Under each corner of a cutting machine's carriage, something must hold a slag scraper in front of the wheel. It hangs from the underside of a 10 mm aluminium base plate that can be reached from above; the scraper, 3 mm thick, lies on its outward end face, with its M4 screw 26 mm below the plate and its lower edge 42 mm below. Seen from that screw's axis, the rail's shaft comes within 14.8 mm on the inner side, the carriage housing within 12.9 mm on the outer, and the wheel begins at least 40 mm behind the scraper's back. A jammed lump of slag can bring the drive's full 540 N onto the scraper; 1,200 blocks are used a year.

A plain block does this, so it is sawn from 25 mm square 6061 bar, tapped and anodised black. The 25 mm width leaves 2.3 mm to the shaft and 0.4 mm to the housing.

It is 41 mm long and backs the scraper over almost its whole height, so that the thin sheet is not bent by what it pushes.

Two M4 threads in the top, 12 mm deep, take screws through the base plate. They lie in line with the travel, 13 mm apart, because the push tips the block that way: 540 N × 26 mm, held mainly by the screw 19 mm from the tipping edge, puts about 700 N on it. One more M4 thread, 10 deep, takes the scraper. The block is symmetrical from side to side, so one piece serves all four corners.

CAD program (CadQuery, mm):

```python
"""Corner block."""

import cadquery as cq

WHEEL_W = 14
BUSH_L = 19
WHEEL_STAND = BUSH_L + WHEEL_W / 2
BLOCK_SIDE, BLOCK_H, BLOCK_PITCH = 25, 41, 13
DOWN = (0, 0, -1)
RIGHT = (1, 0, 0)
BACK = (0, 1, 0)
PITCH = {2: 0.4, 3: 0.5, 4: 0.7, 5: 0.8, 6: 1, 8: 1.25}
POINT = 0.3  # height of a 118 degree drill point, in diameters


def tapped(at, along, size, length):
    """A metric thread of that length, in a core hole that goes on past the tap's tip."""
    pitch = PITCH[size]
    d = round(size - pitch, 2)
    depth = length + 3 * pitch
    tool = (
        cq.Workplane("XZ")
        .polyline([
            (0, -1),
            (size / 2, -1),
            (size / 2, length),
            (d / 2, length),
            (d / 2, depth),
            (0, depth + POINT * d),
        ])
        .close()
        .revolve(360, (0, 0, 0), (0, 1, 0))
    )
    place = cq.Location(cq.Plane(origin=at, xDir=RIGHT, normal=along))
    return cq.Workplane(obj=tool.val().moved(place))


block = cq.Workplane("XY").box(BLOCK_SIDE, BLOCK_SIDE, BLOCK_H).translate((0, 0, -BLOCK_H / 2))
for s in (-1, 1):
    block = block.cut(tapped((0, s * BLOCK_PITCH / 2, 0), DOWN, 4, 12))
block = block.cut(tapped((0, -BLOCK_SIDE / 2, -WHEEL_STAND), BACK, 4, 10))

result = block
```
